Two rope sheaves turn side by side in the end of a lift's overhead beam. They need an axle.

- The beam end has two 5 mm steel walls, with their outer faces 130 mm apart and 30.5 mm holes in line.
- The sheaves are 20 mm wide, centred 46 mm either side of the middle. They run on dry bushes of 30 mm bore. Washers and a spacer fill the rest.
- Worst load: one carriage hangs up and a single rope carries 24 kN. It turns through 90 degrees, so one sheave presses with 34 kN.
- The axle must not work its way out, and must come out in service when a sheave is changed.
- Dusty, unheated workshop; no regular greasing.

Volume: 2,000 a year.

Bending decides the diameter. The walls' middles are 125 mm apart and the loaded sheave sits 16.5 mm from one of them, so the moment is 34 kN x 16.5 x 108.5 / 125 = 487 Nm. At 29.95 mm diameter that gives 185 MPa, well within C45. A 20 mm axle would see about 620 MPa and bend.

The shaft is plain from end to end, so the sheaves, washers and spacer are held up in place while it is pushed through from either side. The 29.95 mm leaves a little play in the 30 mm bushes. A standard circlip groove near each end, 28.6 mm across, holds it. The grooves start 65.5 mm from the middle, half a millimetre outside each wall, where there is no bending. The ends are chamfered to find the bushes.

It is 143 mm long, turned from 32 mm bar and zinc plated against rust.

The model, in OpenSCAD:

```openscad
// Sheave shaft.

$fn = 96;

BEAM_W = 120;
HEAD_T = 5;
SHAFT_D = 30;
SHAFT_FIT = SHAFT_D - 0.05;
END_PLAY = 0.5;
CIRCLIP = [28.6, 1.5];  // DIN 471: groove, thickness

// A round piece from its [diameter, z] corners.
module turned(outline) {
    rotate_extrude()
        polygon([for (p = outline) [p[0] / 2, p[1]]]);
}

// The corners of a pin's end from z on: a groove for a DIN 471 circlip, and a chamfer.
function clip_end(d, size, z) =
    let (
        groove = CIRCLIP[0],
        t = CIRCLIP[1],
        end = z + t + size / 10 + 1.5
    )
    [[d, z], [groove, z], [groove, z + t + 0.1], [d, z + t + 0.1], [d, end - 0.8], [d - 1.6, end], [0, end]];

end = clip_end(SHAFT_FIT, SHAFT_D, BEAM_W / 2 + HEAD_T + END_PLAY);

turned(concat([for (i = [len(end) - 1 : -1 : 0]) [end[i][0], -end[i][1]]], end));
```
